- Seals a glass plate against a plastic frame, with buffer on both sides; 0.2 m of water at most, so 2 kPa.
- Seat: a U groove 6 wide and 3.5 deep in the frame's face. Its centre line runs down at x = 91, across at z = 26 and up at x = -91, with corners of 8 radius. Both ends are closed: the groove stops at z = 202 and the frame's face runs on above.
- The plate slides down past the groove from above, then is pressed square against the face until it lies on the frame.
- While it slides, as little as 1.7 mm is free between glass and face.
- Lightly tightened, two clamps press with about 350 N in all. Most of this should reach the frame, as a bowed plate spoils the gel.
- It must stay in its groove when the glass is drawn out, and come out for cleaning.
- Tris buffers and mild detergent, 4 to 45 °C.
- 3,000 a year.

A solid cord would take much of the clamping force and bow the glass, so the seal is a thin lip that folds. It tapers from 2 mm at the root to 0.5 at the tip and stands 1 mm above the frame's face, which leaves 0.7 for the glass to slide past. At an estimated 0.2 N/mm over 520 mm it needs about 100 N, well under the 350 available.

The foot is 6.4 wide in the 6 mm groove and holds by its own squeeze, without glue. It fills only 1.8 of the 3.5 depth; the lip folds into the rest. The lip leans outward and down, the way the glass moves, and both upper ends are cut to a 20° ramp so that the plate's edge doesn't catch them.

Soft silicone, 30 Shore A, is compression moulded in one piece, corners included. The mould parts at the foot, so no flash lies on the sealing lip.

The model, in FreeCAD:

```python
"""Gasket. A U whose foot grips in the groove; its thin lip leans the way the glass slides, and runs out at both ends.
Drawn lying: y is the brief's z, and z = 0 is the frame's face, with the glass on the +z side."""

import FreeCAD as App
import Part
from FreeCAD import Vector

GASKET_X, GASKET_Z, GASKET_TOP, GASKET_R = 91, 26, 202, 8
GASKET_W, GROOVE_DEPTH, GASKET_GRIP, GASKET_FOOT = 6, 3.5, 0.4, 1.8  # 30 Shore A
LIP_ROOT, LIP_TIP, SQUEEZE, LIP_RAMP = 2, 0.5, 1, 20  # the lip folds over until the glass lies on the frame

foot, top = (GASKET_W + GASKET_GRIP) / 2, GASKET_FOOT - GROOVE_DEPTH
points = [(-foot, -GROOVE_DEPTH), (foot, -GROOVE_DEPTH), (foot, top), (LIP_TIP, top), (LIP_TIP, SQUEEZE), (0, SQUEEZE),
          (LIP_TIP - LIP_ROOT, top), (-foot, top)]
profile = Part.Face(Part.makePolygon([Vector(GASKET_X + x, GASKET_TOP, z) for x, z in points + points[:1]]))

# one leg and its corner, mirrored, and the straight run between the corners
down = Vector(0, GASKET_Z + GASKET_R - GASKET_TOP, 0)
centre, axis = Vector(GASKET_X - GASKET_R, GASKET_Z + GASKET_R, 0), Vector(0, 0, -1)
leg = profile.extrude(down)
bend = profile.translated(down)
corner = bend.revolve(centre, axis, 90)
run = bend.rotated(centre, axis, 90).extrude(Vector(-2 * (GASKET_X - GASKET_R), 0, 0))
sides = [s.mirror(Vector(0, 0, 0), Vector(1, 0, 0)) for s in (leg, corner)]
gasket = leg.multiFuse([corner, run] + sides).removeSplitter()

# the lip runs out at both ends
ramp = Part.makeBox(2 * (GASKET_X + GASKET_W), 20, 10, Vector(-GASKET_X - GASKET_W, -10, 0))
ramp.rotate(Vector(0, 0, 0), Vector(1, 0, 0), -LIP_RAMP)
ramp.translate(Vector(0, GASKET_TOP - 1, top))

result = gasket.cut(ramp).removeSplitter()
Part.show(result)
```
